- Job: the ring of a hub-motor wheel that joins motor, tyre and two side covers.
- Inside: a steel rotor ring, 112 mm outside and 34.6 mm long, is glued in centrally.
- Sides: the covers' seats are 40 mm apart. Each cover has a spigot of 111.88 mm that enters 2.5 mm, and six M4 countersunk screws on a 120 mm circle that reach 7 mm into the rim.
- Outside: a rubber tyre of 170 mm tread diameter is vulcanised on. Its mould centres on the outermost 3 mm at each edge. The covers are 138 mm across and should overhang the rim.
- Loads: 12 N m peak from the rotor; 440 N on the tyre in a knock.
- Damp, dusty floors.
- 200 a year.

Everything here is concentric, so I turn the rim from thick 6061-T6 tube and bore it in the same chucking. The tyre then runs true to the rotor. The bore is 112 mm over its full length and serves both the rotor and the covers' spigots, so it needs no steps.

The screw circle sets the wall. With an outside diameter of 132 mm the wall is 10 mm, which leaves 4 mm of metal outside each M4 thread and 2 mm inside it. The covers then overhang by 3 mm all round. The outside stays a plain cylinder, so the mould can close on its edges.

The rim is faced to 40 mm and tapped from both sides, 9 mm deep for the 7 mm that the screws reach. The rotor's 12 N m is 214 N at the bore, spread over some 12,000 mm² of glue. Bare 6061 withstands the damp without a coating.

CAD program (CadQuery, mm):

```python
"""Rim."""

import cadquery as cq

PITCH = {3: 0.5, 4: 0.7, 5: 0.8, 6: 1.0}
LEAD_IN = 0.5
RIM_D, RIM_BORE, RIM_HALF = 132, 112, 20
COVER_SCREW_R = 60
COVER_SCREWS = 6
RIM_THREAD = 9


def tapped(places, m, depth):
    """A blind thread, with its tapping hole two pitches deeper."""
    return places.cboreHole(m - PITCH[m], m, depth, depth + 2 * PITCH[m])


def make_rim():
    rim = (
        cq.Workplane("XY")
        .circle(RIM_D / 2)
        .circle(RIM_BORE / 2)
        .extrude(RIM_HALF, both=True)
        .faces("|Z")
        .edges()
        .chamfer(LEAD_IN)
    )
    for end in (">Z", "<Z"):
        places = rim.faces(end).workplane(origin=(0, 0, 0)).polarArray(COVER_SCREW_R, 0, 360, COVER_SCREWS)
        rim = tapped(places, 4, RIM_THREAD)
    return rim


result = make_rim()
```
